Carry 220.5 A at 12 V along a power supply's main board, from two transformers to an output switch. Positions are x from the case's connector end, y from the board's middle line and z from its top face; the board is 2 mm thick. Each transformer delivers half the current at y 7, at x 81 and x 118. The switch takes all of it in a strip at x 26, from y -20.5 to 0.5. There is one more connection at x 37, y 7. Between these points the corridor is free from y 4 to 9.4, up to a heat sink at z 26.5, but solder lands lie under it at x 43 to 75 and x 87 to 112. Keep to 5 A/mm² or less. 100,000 a year.

Lying flat, enough copper would not fit the 5.4 mm corridor, so the bar stands upright: 3 mm thick and 23.5 mm high, 3 mm below the heat sink. Arches 1.5 mm high clear the solder lands. What is left there, 22 x 3 mm, carries 220.5 / 66 = 3.3 A/mm². The loss is about 1 W.

At the connector end the bar turns through 90 degrees, with an inside radius of 3 mm, equal to its thickness. Its short leg runs along the switch and enters the board with one foot 21 mm long, so the current spreads over the whole strip at 3.5 A/mm². The feet at the transformers are 8 x 3 mm and carry 110 A each, 4.6 A/mm². All feet reach 1.5 mm through the board for soldering.

A progressive die blanks and bends it from copper strip; then it is tumbled and tinned, so that it solders well.

CAD program (OpenSCAD, mm):

```openscad
// Bus bar.

$fn = 96;

BOARD_T = 2;
LEAD_OUT = 1.5;
TRANSFORMER_AT = [[81, -13], [118, -13]];
BAR_T = 3;
BAR_H = 23.5;
BAR_X = [26, 124];
BAR_FOOT = 8;
BAR_ARCH = 1.5;
BAR_FEET = concat([37], [for (at = TRANSFORMER_AT) at[0]]);
PLUS_BAR = [7, -22, [-10, 21]];

eps = 0.01;

function arc(centre, r, from, to, steps = $fn / 4) =
    [for (i = [0 : steps])
        let (a = from + (to - from) * i / steps)
        centre + r * [cos(a), sin(a)]];

// Sheet bent along the points of its middle line, at a radius of one thickness.
module fold(points, width, thick) {
    x1 = points[0][0];
    x0 = points[1][0];
    y = points[1][1];
    end = points[2][1];
    t = thick / 2;
    bend = [x0 + t + thick, y - t - thick];

    linear_extrude(width)
        polygon(concat(
            [[x1, y - t], [x1, y + t]],
            arc(bend, 2 * thick, 90, 180),
            [[x0 - t, end], [x0 + t, end]],
            arc(bend, thick, 180, 90)
        ));
}

function bar_feet(y, foot) = concat(
    [[[BAR_X[0], foot[0]], [BAR_T, foot[1]]]],
    [for (x = BAR_FEET) [[x, y], [BAR_FOOT, BAR_T]]]
);

module make_bus_bar(y, end, foot) {
    tail = BOARD_T + LEAD_OUT;

    difference() {
        fold([[BAR_X[1], y], [BAR_X[0], y], [BAR_X[0], end]], BAR_H, BAR_T);

        // arches clear the transformers' lands
        for (i = [0 : len(BAR_FEET) - 2]) {
            x0 = BAR_FEET[i];
            x1 = BAR_FEET[i + 1];
            length = x1 - x0 - BAR_FOOT - 4;
            translate([(x0 + x1 - length) / 2, y - BAR_T / 2 - eps, -eps])
                cube([length, BAR_T + 2 * eps, BAR_ARCH + eps]);
        }
    }

    for (f = bar_feet(y, foot))
        translate([f[0][0], f[0][1], -tail])
            linear_extrude(tail + eps)
                square(f[1], center = true);
}

make_bus_bar(PLUS_BAR[0], PLUS_BAR[1], PLUS_BAR[2]);
```
